- Keeps dirt and splashes out of a floor scrubber's water inlet, and lets the dock's filling probe through.
- Datum: inlet axis, level, pointing ahead.
- Behind it: a steel plate with a funnel on the axis, of 44 mm bore at its mouth, flush with the plate's front, and narrowing to 10 mm at 28 mm depth.
- In front: a rigid frame, 111 × 67 mm outside, with a 96 × 49 mm mouth. Four M4 screws, 35 mm to each side and 29 mm above and below, run from the plate into the frame and clamp whatever lies between.
- Probe: 10 mm across, sprung, arriving up to 15 mm off to either side.
- Several dockings a day, with water and traces of cleaning agent.
- It should close by itself. It need not be watertight.
- Yearly need: 300.

A hinged lid would need a spring and a pin. A slit sheet of rubber closes by itself and has nothing to seize, so the flap is a flat piece of 2 mm NBR, with a 3 mm rim of the same rubber glued on its front. Both are cut from sheet.

Its outline matches the frame at 111 × 67 mm, with 8 mm corners. The frame clamps it all round, and the four screws pass through 4.2 mm holes. The rim has the frame's 96 × 49 mm mouth, and brings the flap to 5 mm under the frame, which keeps the frame in its place. The glue only holds rim and sheet together until the frame clamps them.

Two crossed slots, each 42 mm long, leave four tongues. They lie within the funnel's 44 mm bore, so a probe near the axis can push them back into it. At 15 mm off it arrives near the end of a slot, where the rubber gives least, and beside the slot only 2.3 mm is left between the probe and the funnel's edge. Tongues of the full 5 mm would be 2.7 mm too thick to fold into that gap, and could stop the probe or tear. At 2 mm they fit, with 0.3 mm to spare. The force needed at 15 mm off is still to be tested.

The slots are 4 mm wide, which leaves about 320 mm² open when the flap is at rest. It stops splashes and coarse dirt, and fine dust still gets in. How long the tongues last is to be tested; a new flap costs eight screws, four of them the front panel's.

The part in CadQuery (millimetres):

```python
"""Port flap, drawn lying flat: z is the inlet's axis and points ahead, y points up in the machine, and z = 0 is the face that lies on the steel plate."""

import cadquery as cq

SIDES = (1, -1)
PORT, PORT_MOUTH = (111, 67), (96, 49)
FLAP_T, TONGUE_T = 5, 2  # under the frame, with the glued rim; and in its mouth, thin enough to fold between the probe and the funnel's edge
FUNNEL_D = 44
port_seats = [(s * 35, k * (PORT[1] + PORT_MOUTH[1]) / 4) for s in SIDES for k in SIDES]
FLAP_SLIT = (FUNNEL_D - 2, 4)  # a cross, whose four tongues the dock's probe pushes aside

mouth = (
    cq.Workplane("XY", origin=(0, 0, TONGUE_T))
    .box(*PORT_MOUTH, FLAP_T - TONGUE_T, centered=(True, True, False))
    .edges("|Z")
    .fillet(5.5)
)

part = (
    cq.Workplane("XY")
    .box(*PORT, FLAP_T, centered=(True, True, False))
    .edges("|Z")
    .fillet(8)
    .cut(mouth)  # leaves the rim
)
for size in (FLAP_SLIT, FLAP_SLIT[::-1]):
    part = part.cut(cq.Workplane("XY").rect(*size).extrude(FLAP_T))
part = part.cut(cq.Workplane("XY").pushPoints(port_seats).circle(4.2 / 2).extrude(FLAP_T))

result = part
```
